- Keeps a packed parachute in its tube under a drone, and lets it out when its cord is pulled.
- The tube is 50 mm outside. Round it runs a groove, 0.7 mm deep and 1.4 mm wide at its bottom, from 10.9 to 12.3 mm behind the rim, with 45° sides.
- The parachute's 2.5 mm cord leaves through the middle of the mouth.
- To hold: a 70 g pack through 3 g landings, about 2 N, and wind at 100 km/h.
- To open: the parachute itself pushes from inside, drawn by a falling load of up to 49 N. Aim for 10 to 20 N.
- It should not be lost when it opens.
- Rain, -10 to 55 °C; 200 needed each year.

The opening force lies well above the 2 N to hold and well below the 49 N on offer, so soft snap fingers will do and no catch needs to be worked.

Four fingers, each 6 mm wide and 1.2 mm thick, reach 13 mm down the tube. Their barbs stand 0.55 mm inside the tube's surface. Both sides of a barb are ramped, so the cap goes on by hand and the parachute's push lifts the fingers out again. At about 1.8 N to bend each finger, and with friction on the 45° ramp, I estimate 13 to 15 N for all four, to be tested.

Between the fingers a skirt 7 mm deep centres the cap with 0.25 mm of room. Slots beside each finger free it right up to the 2 mm top.

The cord passes a 7 mm hole in the middle, so the cap stays threaded on it after opening. PA12 powder printing gives tough, thin fingers without a mould.

The model, in CadQuery:

```python
"""Drogue cap. Four fingers catch in the tube's groove; the drogue pushes them over their ramps at about 15 N"""

import cadquery as cq

DROGUE_D = 50

r = DROGUE_D / 2
finger = [(r + 0.25, 0), (r + 0.25, -10), (r - 0.55, -10.8), (r - 0.55, -11.4), (r + 0.4, -13), (r + 1.45, -13), (r + 1.45, 0)]

cap = (
    cq.Workplane("XZ")
    .moveTo(3.5, 0)
    .lineTo(r + 0.25, 0)
    .lineTo(r + 0.25, -7)
    .lineTo(r + 2, -7)
    .tangentArcPoint((r + 3, -6), relative=False)
    .lineTo(r + 3, 0)
    .tangentArcPoint((r + 1, 2), relative=False)
    .lineTo(3.5, 2)
    .close()
    .revolve(360, (0, 0, 0), (0, 1, 0))
)

slot = cq.Workplane("XY").box(5, 8, 8, centered=(False, True, False)).translate((r - 1, 0, -8))
catch = cq.Workplane("XZ").polyline(finger).close().extrude(3, both=True)
for angle in range(45, 360, 90):
    cap = cap.cut(slot.rotate((0, 0, 0), (0, 0, 1), angle))
    cap = cap.union(catch.rotate((0, 0, 0), (0, 0, 1), angle))

result = cap
```
